A charging robot's steered front wheel turns on a fixed stub that stands out from its knuckle plate. Design that stub. All positions run outward from the plate's outer face.

- Plate: 10 thick, with a hole of 25 on the axis.
- Shaft seal: lip on 35, from 16 to 23.
- Taper roller bearings: bore 25 from 24 to 40, and bore 20 from 55 to 70. Their inner rings must slide when the play is set.
- Washer from 70 to 73, then an M16 castle nut to 86, its slots from 80 to 86, locked by a 4 mm pin.
- The hub cap's inside lies at 89.
- Wheel load: 2.6 kN standing, three times that in a pothole, acting at 43. In a bend, 1 kN sideways at the tyre's foot, 195 below the axis.
- Outdoor use; 400 a year.

The stub becomes one piece with the plate by welding, so I turn it from S355, which welds well. A spigot of 24.96, 9 long, centres it in the plate's hole and leaves 1 mm behind it for the weld. A 44 flange beds on the plate's face, and a second weld round its edge keeps the spigot from carrying all the bending.

From there the steps only get smaller: 35 for the seal, 24.98 and 19.98 for the bearings, then M16. Everything slides on from outside, and both inner rings stay free to move under the nut.

The section to check is the shoulder at 24, where the diameter drops to 25. In a pothole it sees 7.8 kN x 19 mm / 1,530 mm³ = 97 MPa. The side force alone, with no relief from the wheel load, gives 195 N m or 127 MPa. Both leave room for a rounded notch, but not for a sharp one. A corner cut with a tool tip of 0.2 would raise the 127 MPa about 3.2 times, to some 410 MPa, and S355 bar of this size yields at 335 MPa. So the corner has a radius of 0.8: the factor falls to about 2.3 and the peak to 290 MPa, and the bearing ring, whose own corner is rounded by at least 1, still seats on the shoulder.

The cross hole lies at 83, in the middle of the nut's slots. The end stops at 88, clear of the cap.

The part in CadQuery (millimetres):

```python
"""Spindle."""

import cadquery as cq

SPINDLE_L = 88
CROSS_PIN_Z = 83
SHOULDER_R = 0.8  # clears the bearing ring, whose own corner is rounded by at least 1

# profile of (radius, z), revolved about z
spindle = (
    cq.Workplane("XZ")
    .moveTo(0, -9)
    .lineTo(12, -9)
    .lineTo(12.48, -8.5)
    .lineTo(12.48, 0)
    .lineTo(21.5, 0)
    .lineTo(22, 0.5)
    .lineTo(22, 10)
    .lineTo(21, 11)
    .lineTo(17.5, 11)
    .lineTo(17.5, 23)
    .lineTo(16.5, 24)
    .lineTo(12.49 + SHOULDER_R, 24)
    .tangentArcPoint((12.49, 24 + SHOULDER_R), relative=False)
    .lineTo(12.49, 41)
    .lineTo(9.99, 48)
    .lineTo(9.99, 68.5)
    .lineTo(9.5, 69)
    .lineTo(8, 69)
    .lineTo(8, SPINDLE_L - 1.5)
    .lineTo(6.5, SPINDLE_L)
    .lineTo(0, SPINDLE_L)
    .close()
    .revolve(360, (0, 0), (0, 1))
)

cross_pin = cq.Workplane("YZ", origin=(0, 0, CROSS_PIN_Z)).circle(4 / 2).extrude(10, both=True)

result = spindle.cut(cross_pin)
```
